Design the moving table of a 65 mm wide electric slide. Lengths run from the base's rear end with the slide retracted, heights from the base's underside.

It stands on a carriage with two pads at height 45.5, from ±18.5 to ±26.5 across. The pads have M4 threads at ±22.5, lengths 24.5 and 61.5, and 4 mm pin holes at +22.5, length 33.5, and −22.5, length 52.5. A fixed strip with screw heads reaches height 44.4 between the pads; the base's side walls end at 37.5.

The work face is at height 57.5. Customers' tooling needs eight M5 threads at ±20, from length 75 in steps of 45, and 5 H7 holes on the centre line at 97.5 and 187.5. A front plate bolts on at length 246, with M4 screws at 0 and ±26 and 4 mm pins at ±8.5, all at height 51.5.

The worst load is 6 kg at length 267. A bearing housing fills the space behind length 0. 1,000 a year.

The table is a cantilever: its front carriage screws are at length 61.5 and the load hangs 205 mm further on. Stiffness matters more than strength.

A constant section suits extrusion, and 1,000 a year pays for the die. I use 6063-T6, mill both faces and the ends, and anodise it. The top is 12 mm thick. Skirts 5 mm wide hang 6 mm below it, 2 mm clear of the base's walls; they raise the bending stiffness by half and shed chips outside the channel. With I about 14,000 mm⁴, 59 N bends the tip by 59 × 205³ / (3 × 69,000 × 14,000) = 0.18 mm.

The length is 236 mm, starting 10 mm ahead of the base's rear end. Carriage screws sit 5.5 mm deep in counterbores, so the work face stays clear. The M5 threads use the full 12 mm. Pins are pressed into the table both for the carriage and for the front plate.

The part in OpenSCAD (millimetres):

```openscad
// Table. x runs across, y up from the base's underside, z along the travel from the table's own rear end, which lies at length 10.

$fn = 96;
eps = 0.01;

WIDTH = 65;
HEIGHT = 57.5;
LEAD_IN = 0.3;  // chamfer at the mouths of holes
DIE_R = 0.4;  // corners of extruded sections
BLOCK_AT = 19.5;
BLOCK_TOP = 45.5;
POST_XS = [18.5, 26.5];
TABLE_AT = 10;
TABLE_L = 236;
TABLE_H = 18;
TABLE_CORNER = 1;
SKIRT_T = 5;
POST_X = (POST_XS[0] + POST_XS[1]) / 2;
TABLE_SCREW_ZS = [5, 42];  // from the block's rear
TABLE_PINS = [[POST_X, 14], [-POST_X, 33]];  // from the block's rear
WORK_X = 20;
WORK_FIRST = 65;
WORK_PITCH = 45;
FRONT_SCREW_XS = [-26, 0, 26];
FRONT_PIN_X = 8.5;
FRONT_SCREW_Y = (BLOCK_TOP + HEIGHT) / 2;
M4_PITCH = 0.7;
M4_CLEARANCE = 4.5;
M4_COUNTERBORE = 7.5;

// rotations that point a hole's +z along its way
UP = [-90, 0, 0];
DOWN = [90, 0, 0];
BACK = [180, 0, 0];
BOTH = [-1, 1];

ON_TABLE = BLOCK_AT - TABLE_AT;
PIN_DEEP = 6;
PIN_TIGHT = 0.02;
REAM_ALLOWANCE = 0.2;
SPARE = 1;  // drilled so much further than it is reamed

TABLE_CLEAR = [for (i = BOTH, z = TABLE_SCREW_ZS) [i * POST_X, HEIGHT, z + ON_TABLE]];
TABLE_BLOCK_PINS = [for (p = TABLE_PINS) [p[0], BLOCK_TOP, p[1] + ON_TABLE]];
TABLE_WORK_TAPS = [for (k = [0:3], i = BOTH) [i * WORK_X, HEIGHT, WORK_FIRST + k * WORK_PITCH]];
TABLE_WORK_PINS = [for (k = [0.5, 2.5]) [0, HEIGHT, WORK_FIRST + k * WORK_PITCH]];
TABLE_END_TAPS = [for (x = FRONT_SCREW_XS) [x, FRONT_SCREW_Y, TABLE_L]];
TABLE_END_PINS = [for (i = BOTH) [i * FRONT_PIN_X, FRONT_SCREW_Y, TABLE_L]];

// A set of like holes, each with a chamfered mouth.
module drill(mouths, way, d, depth, drill_d = 0, drill_depth = 0, head_d = 0, head = 0) {
    mouth_r = (head > 0 ? head_d : d) / 2;
    for (m = mouths)
        translate(m) rotate(way) translate([0, 0, -eps]) {
            cylinder(d = d, h = depth + eps);
            if (drill_depth > depth)
                cylinder(d = drill_d, h = drill_depth + eps);
            if (head > 0)
                cylinder(d = head_d, h = head + eps);
            cylinder(r1 = mouth_r + LEAD_IN + eps, r2 = mouth_r, h = LEAD_IN + eps);
        }
}

module table_section() {
    side = WIDTH / 2;
    bottom = HEIGHT - TABLE_H;
    polygon([
        [-side, BLOCK_TOP], [side, BLOCK_TOP],
        [side, HEIGHT - TABLE_CORNER], [side - TABLE_CORNER, HEIGHT],
        [-side + TABLE_CORNER, HEIGHT], [-side, HEIGHT - TABLE_CORNER]
    ]);
    // skirts
    for (i = [0, 1])
        mirror([i, 0])
            hull() {
                for (x = [side - SKIRT_T + DIE_R, side - DIE_R])
                    translate([x, bottom + DIE_R]) circle(DIE_R);
                translate([side - SKIRT_T, BLOCK_TOP]) square([SKIRT_T, 1]);
            }
}

module table() {
    through = HEIGHT - BLOCK_TOP + eps;
    difference() {
        linear_extrude(TABLE_L) table_section();
        drill(TABLE_CLEAR, DOWN, M4_CLEARANCE, through, head_d = M4_COUNTERBORE, head = 5.5);
        drill(TABLE_BLOCK_PINS, UP, 4 - PIN_TIGHT, PIN_DEEP, 4 - REAM_ALLOWANCE, PIN_DEEP + SPARE);
        drill(TABLE_WORK_TAPS, DOWN, 5, through);
        drill(TABLE_WORK_PINS, DOWN, 5, PIN_DEEP, 5 - REAM_ALLOWANCE, PIN_DEEP + SPARE);
        drill(TABLE_END_TAPS, BACK, 4, 10, 4 - M4_PITCH, 10 + 3 * M4_PITCH);
        drill(TABLE_END_PINS, BACK, 4 - PIN_TIGHT, PIN_DEEP);
    }
}

table();
```
